A signal tower's lights stand on a hollow stalk. Heights are from the shoulder on which the lowest light seats.

- Below: a foot with a round socket 25.2 mm across at its mouth, 14 mm deep, narrowing by 0.5° per side. On its floor stands a cable gland, 17.3 mm across and 22 mm high. The shoulder must stand at least 120 mm above the mouth.
- Above: a collar with an internal M27 × 1.5 thread from 3.6 to 9.8 mm, and a sealing bore of 27.4 mm from 1.1 to 3.6 mm for an O-ring 25 × 1.5.
- Inside: a circuit board 20 mm wide, 1.6 mm thick and 45 mm long hangs with its top edge at 6.8 mm. Its top 3 mm is 22.8 mm wide. It must not turn. From 2.8 mm upwards a 21.2 mm spine passes.
- A wire coil 19 mm across lies 50 to 95 mm below the shoulder.
- Load: 50 N sideways at 156 mm.
- Room: 35 mm across. IP65.
- 20,000 a year.

I mould stalk and threaded neck together in black polycarbonate, which saves a sealed joint. The long core leaves through the neck, so the bore is widest there: 21.5 mm at the shoulder, narrowing by 0.5° per side to 18.9 mm at the bottom. The outside follows the same taper from 30 mm, which keeps the wall at an even 4.25 mm.

The shoulder stands 133.5 mm above the foot. A plain spigot, 25 mm across and 13 mm long, leaves 0.1 mm for epoxy. The push puts 14.5 N·m on its root, about 14 MPa before the fillet's notch effect.

On the neck, the O-ring's groove has a 25 mm floor, which leaves 1.2 mm to the collar's bore and squeezes the 1.5 mm cord by about a fifth. Two notches, 23.1 mm across and 1.9 mm wide, carry the board's ears and stop it turning. They start above the groove, so they don't cut into the seal. Two slides form thread and groove.

The part in CadQuery (millimetres):

```python
"""Tube. Its bore follows the outside's taper from the neck down, so that one core forms it.

z = 0 is at the foot's mouth; the shoulder for the lowest light is at TUBE_H.
"""

from math import radians, tan
import cadquery as cq

COLUMN_R = 15
DRAFT, DEEP_DRAFT = 1, 0.5  # degrees, on short and on long walls
PLAY, LEAD_IN = 0.1, 0.3
TUBE_H = 133.5
SPIGOT_D, SPIGOT_H, SPIGOT_FILLET = 25, 13, 0.6
THREAD_D = 27
THREAD_PITCH = 1.5
NECK_H = 9
NECK_BORE_R = 10.75
RING_ID = 25
GROOVE_Z, GROOVE_W, GROOVE_DEPTH, GROOVE_FILLET = 1.1, 2.3, 1.2, 0.7
MOUTH_R = RING_ID / 2 + GROOVE_DEPTH
THREAD_Z = GROOVE_Z + GROOVE_W
DECK_T = 2.2
BOARD_T = 1.6
EARS_W = 22.8
EAR_H = 3
GUIDE_W = BOARD_T + 3 * PLAY
DECK_Z = NECK_H - DECK_T  # the board's top edge, above the shoulder


def lean(height, angle=DRAFT):
    return height * tan(radians(angle))


def section(*corners):
    """Half section of a round piece through corners (r, z), or (r, z, radius) where they are rounded."""
    points = [corner[:2] for corner in corners]
    half = cq.Sketch().polygon([*points, points[0]])
    for r, z, radius in (corner for corner in corners if len(corner) == 3):
        half = half.vertices(cq.selectors.NearestToPointSelector((r, z, 0))).fillet(radius).reset()
    return half


def neck(z):
    """Corners of the neck on a shoulder at z: past the seal groove and the thread, and back down its bore."""
    land_r, thread_r, tip_r = MOUTH_R - PLAY, THREAD_D / 2, NECK_BORE_R + lean(NECK_H, DEEP_DRAFT)
    return [(r, z + height, *radius) for r, height, *radius in (
        (land_r, 0, LEAD_IN), (land_r, GROOVE_Z), (RING_ID / 2, GROOVE_Z, GROOVE_FILLET), (RING_ID / 2, THREAD_Z, GROOVE_FILLET),
        (thread_r, THREAD_Z), (thread_r, NECK_H - THREAD_PITCH / 2), (thread_r - THREAD_PITCH / 2, NECK_H),
        (tip_r + LEAD_IN, NECK_H), (tip_r, NECK_H - 2 * LEAD_IN), (NECK_BORE_R, 0))]


tip_r, ear_z = SPIGOT_D / 2 - lean(SPIGOT_H, DEEP_DRAFT), TUBE_H + DECK_Z - EAR_H
tube = cq.Workplane("XZ").placeSketch(section(
    (NECK_BORE_R - lean(TUBE_H + SPIGOT_H, DEEP_DRAFT), -SPIGOT_H), (tip_r, -SPIGOT_H, 0.8), (SPIGOT_D / 2, 0, SPIGOT_FILLET),
    (COLUMN_R - lean(TUBE_H, DEEP_DRAFT), 0, 0.4), (COLUMN_R, TUBE_H), *neck(TUBE_H))).revolve(360, (0, 0, 0), (0, 1, 0))

# notches for the input board's ears carry the spine and keep it from turning
notches = (
    cq.Workplane("XY", origin=(0, 0, ear_z))
    .rect(EARS_W + 3 * PLAY, GUIDE_W)
    .extrude(NECK_H, taper=-DEEP_DRAFT)
)

result = tube.cut(notches)
```
